Two of these stand upright, one on each side of a pilot's camera in the nose of a quadcopter, and let it be tilted by hand. Datum: the tilt axis.

- Deck 13 mm below the axis, roof 22 mm above it, both 2 mm thick. Both have slots for a 2 mm thick tab, centred 2 mm ahead of the axis: 10 mm long with round ends in the deck, 8.4 mm long in the roof.
- The camera, 22 mm wide and 9 g, has M2 threads on the axis and 9 mm ahead of it. The axis screw has a 3 mm shoulder, 2.2 mm long. Under the head of the other screw lies a disc spring, 4.8 mm across, which presses on the plate with 50 N and holds the tilt.
- Tilt: level to at least 30° up, with stops.
- A small circuit board spans the two plates with tabs 6 mm wide and 1.6 mm thick, 18 mm behind the axis, underside 15 mm above it.
- A bolt head on the deck, 5.7 mm across and 1.65 mm high, lies in the plate's plane 22 mm behind the axis.
- In a crash the camera pulls with about 4 N.
- 400 a year.

The plate is trapped between deck and roof by its own tabs, so it needs no brackets and can be a flat piece milled from sheet. I use 2 mm clear polycarbonate, the thickness that the slots ask for. A laser would char its edges; a 1 mm cutter leaves 0.5 mm corners in the window, which still clear the circuit board's tab. Beside the upper tab such corners would ride on the ends of the roof's slot, only 0.2 mm away, so there the cutter must run 0.5 mm down into the plate's top edge.

The axis hole is 3.2 mm for the 3 mm shoulder. The shoulder is 0.2 mm longer than the plate is thick, so the screw can be tight on the camera and still turn. A 2.4 mm slot on a 9 mm radius guides the second screw through 35°, and its ends are the stops. Between hole and slot, 6 mm of material remains for the screw in the slot to clamp on.

The tabs are 8 mm long and reach through deck and roof. The lower rear corner is cut away on a slant: at the deck the plate ends 13 mm behind the axis, 6 mm short of the bolt head. A 6.4 x 2 mm window takes the circuit board's tab.

The part in CadQuery (millimetres):

```python
"""Camera plate. Drawn flat: x runs along the body, with the nose toward -x, and y is the height above the floor. The tilt axis is at x = -75, y = 35."""

import math

import cadquery as cq

FOOT_H = 16
ARM_T = 4
PLATE_T = 2  # this plate, the deck and the roof
POST_H = 35
Z_CLAMP = FOOT_H + ARM_T  # underside of the deck
Z_DECK = Z_CLAMP + PLATE_T  # top of the deck
Z_TOP = Z_DECK + POST_H  # underside of the roof
Z_ROOF = Z_TOP + PLATE_T
M2_FREE = 2.4
CORNER_R = 2
BOARD_T = 1.6
PIVOT_Y, PIVOT_Z, LOCK_R = -75, 35, 9
PIVOT_D = 3
PIVOT_PLAY = 0.2
TILT_RANGE = (0, 35)
CHEEK_FRONT, CHEEK_HEEL, CHEEK_REAR, CHEEK_KNEE = -87.5, -62, -50, 38
TAB_Y, TAB_L, TAB_PLAY = -77, 8, 0.4
TAG_Y = -57
TAG_Z = 50
TAG_TAB = 6


def swing(radius, tilt):
    """Point at a radius from the tilt axis, tilted up from the nose direction."""
    angle = math.radians(180 - tilt)
    return (PIVOT_Y + radius * math.cos(angle), PIVOT_Z + radius * math.sin(angle))


low, high = TILT_RANGE
middle = (low + high) / 2
inner, outer = LOCK_R - M2_FREE / 2, LOCK_R + M2_FREE / 2

cheek = (
    cq.Workplane("XY")
    .polyline([(CHEEK_FRONT, Z_DECK), (CHEEK_HEEL, Z_DECK), (CHEEK_REAR, CHEEK_KNEE), (CHEEK_REAR, Z_TOP), (CHEEK_FRONT, Z_TOP)])
    .close()
    .extrude(PLATE_T)
    .edges("|Z")
    .fillet(CORNER_R)
)

tabs = (
    cq.Workplane("XY")
    .center(TAB_Y, (Z_CLAMP + Z_ROOF) / 2)
    .rect(TAB_L, Z_ROOF - Z_CLAMP)
    .extrude(PLATE_T)
)

tag_slot = (
    cq.Workplane("XY")
    .center(TAG_Y, TAG_Z + BOARD_T / 2)
    .rect(TAG_TAB + TAB_PLAY, BOARD_T + TAB_PLAY)
    .extrude(PLATE_T)
)

lock_slot = (
    cq.Workplane("XY")
    .moveTo(*swing(outer, high))
    .threePointArc(swing(outer, middle), swing(outer, low))
    .tangentArcPoint(swing(inner, low), relative=False)
    .threePointArc(swing(inner, middle), swing(inner, high))
    .tangentArcPoint(swing(outer, high), relative=False)
    .close()
    .extrude(PLATE_T)
)

pivot_hole = (
    cq.Workplane("XY")
    .center(PIVOT_Y, PIVOT_Z)
    .circle((PIVOT_D + PIVOT_PLAY) / 2)
    .extrude(PLATE_T)
)

result = cheek.union(tabs).cut(tag_slot).cut(lock_slot).cut(pivot_hole)
```
